Fork trucks set stacks of empty pallets into a magazine and rarely hit the middle. Four guides, two on each side, must bring the stack in line. Heights are from the floor, distances from the magazine's centre line.

- Pallets are 1,400 mm wide; a stack of eight weighs 280 kg.
- The truck may be 60 mm off. The stack must be centred within 12 mm by the time it is set down at 641 mm.
- Below that it travels on down to 396 mm and must stay guided.
- Each guide goes on a 60 mm square tube that runs outward, its top at 385 mm. Use the tube's outer side face: on the inner side a shaft crosses at 600 mm height and ends 5 mm short of that face.

240 a year.

The guide is an upright plate whose inner edge does the work. That edge stands 710 mm from the centre line, 10 mm clear of the pallet. It runs straight from 330 to 640 mm, so the stack is in line as it is set down at 641. Above that the edge slopes outward by 50 mm at 20° from the vertical. Together with the 10 mm of play it catches a stack 60 mm off.

With friction of 0.3 on the forks, pushing 280 kg sideways takes about 820 N, or 410 N on each of two guides. At the tip, 390 mm above the tube, that bends the 70 x 12 section to 16 N/mm².

The plate is laser-cut from 12 mm S235. Its lowest 55 mm overlap the tube's outer side and are welded there, clear of the shaft's end.

CAD program (build123d, mm):

```python
"""Side guide. Its edge at x = 0 guides the pallets; the slope above it leads in a stack that comes down aside.

It is drawn lying flat: y points up from its lower end, 330 above the floor, and x outward from 710 off the centre line.
"""

from math import radians, tan
from build123d import *

CUT = Mode.SUBTRACT
SIDE_GUIDE = (70, 310, 12)
LEAD_IN = 50
LEAD_IN_ANGLE = 20


def shaped_plate(outline, thickness, eyes=(), holes=()):
    """An anticlockwise outline, with round eyes (radius, point) added and holes (diameter, points) cut."""
    with BuildPart() as part:
        with BuildSketch():
            Polygon(*outline, align=None)
            for r, point in eyes:
                with Locations(point):
                    Circle(r)
            for d, points in holes:
                with Locations(*points):
                    Circle(d / 2, mode=CUT)
        extrude(amount=thickness)
    return part.part


width, high, t = SIDE_GUIDE
top = high + LEAD_IN / tan(radians(LEAD_IN_ANGLE))

result = shaped_plate([(0, 0), (width, 0), (width, top), (LEAD_IN, top), (0, high)], t)
```
